One person, in wet gloves and without tools, must be able to lock and free each leg of a cleaning drone with a ring that stays on the leg. It slides on a 35 mm tube and pulls a flange, 39.4 mm across and 6 mm thick, up against a fixed socket with an M42 × 2 outside thread 7 mm long that starts at the flange's upper face. A spigot inside the socket takes the landing's bending, so the ring only holds the faces shut at about 4 N·m of hand torque, but it must not unwind in flight; 600 a year.

This is a union nut. I turn it from 6061 bar and anodise it. At 4 N·m it presses the faces together with roughly 4 / (0.2 × 0.042) = 480 N, far above the weight of a leg.

The thread opens at the top and ends in a 42.5 mm undercut, so the threading tool has room to stop. Below that a lip of 35.6 mm catches the flange and still slides on the tube. In the lip is a groove for a 35 × 1.5 mm O-ring. It squeezes the cord to 1.25 mm against the tube, and that drag is what resists unwinding; it has to be proved in a vibration test.

Outside, 49 mm is a good handful and leaves 2.8 mm of metal over the undercut, even under the 32 grip flutes. These are plunged 0.45 mm deep on the mill. The bottom 7 mm narrows to 45 mm.

CAD program (build123d, mm):

```python
"""Leg collar."""

import math
from build123d import *

UNDERCUT = 0.5
UNDERCUT_W = 4.15
ORING_GROOVE_W = 2
FLUTE_R = 4
FLUTE_DEPTH = 0.45
PLUG_FLANGE_T = 6
LEG_THREAD = 42
COLLAR_D, COLLAR_TOP, COLLAR_L, COLLAR_BAND_D, COLLAR_BAND_L, COLLAR_LIP, COLLAR_FLUTES = 49, 10, 28, 45, 7, 35.6, 32
COLLAR_RING_Z, COLLAR_GROOVE_D = -13, 37.5  # O-ring 35 x 1.5, whose drag keeps the collar from working loose


def sin(degrees):
    return math.sin(math.radians(degrees))


def cos(degrees):
    return math.cos(math.radians(degrees))


def turned(profile, axis=Axis.Z):
    """A round body from (radius, place along the axis)."""
    with BuildPart() as body:
        with BuildSketch(Plane.XZ):
            Polygon(*(profile if axis == Axis.Z else [(x, r) for r, x in profile]), align=None)
        revolve(axis=axis)
    return body.part


def holes(*groups):
    with BuildSketch() as circles:
        for d, places in groups:
            with Locations(*places):
                Circle(d / 2)
    return circles.sketch


def flute_centres(d, count, wings=False):
    angles = [k * 360 / count for k in range(count)]
    reach = d / 2 - FLUTE_DEPTH + FLUTE_R
    return [(reach * cos(a), reach * sin(a)) for a in angles if not wings or abs(sin(a)) > sin(20)]


def groove(inner, outer, start, width):
    return [(inner / 2, start), (outer / 2, start), (outer / 2, start + width), (inner / 2, start + width)]


COLLAR_FOOT = COLLAR_TOP - COLLAR_L
COLLAR_OUTSIDE = [(COLLAR_BAND_D / 2 - 1, COLLAR_FOOT), (COLLAR_BAND_D / 2, COLLAR_FOOT + 1), (COLLAR_BAND_D / 2, COLLAR_FOOT + COLLAR_BAND_L),
                  (COLLAR_D / 2, COLLAR_FOOT + COLLAR_BAND_L + 2), (COLLAR_D / 2, COLLAR_TOP - 1), (COLLAR_D / 2 - 1, COLLAR_TOP)]

inside = [(LEG_THREAD / 2, COLLAR_TOP), *groove(LEG_THREAD, LEG_THREAD + UNDERCUT, -PLUG_FLANGE_T, UNDERCUT_W)[:0:-1], (COLLAR_LIP / 2, -PLUG_FLANGE_T),
          *groove(COLLAR_LIP, COLLAR_GROOVE_D, COLLAR_RING_Z - ORING_GROOVE_W / 2, ORING_GROOVE_W)[::-1], (COLLAR_LIP / 2, COLLAR_FOOT)]
with BuildPart() as collar:
    add(turned([*COLLAR_OUTSIDE, *inside]))
    extrude(holes((2 * FLUTE_R, flute_centres(COLLAR_D, COLLAR_FLUTES))), amount=COLLAR_L, both=True, mode=Mode.SUBTRACT)

result = collar.part
```
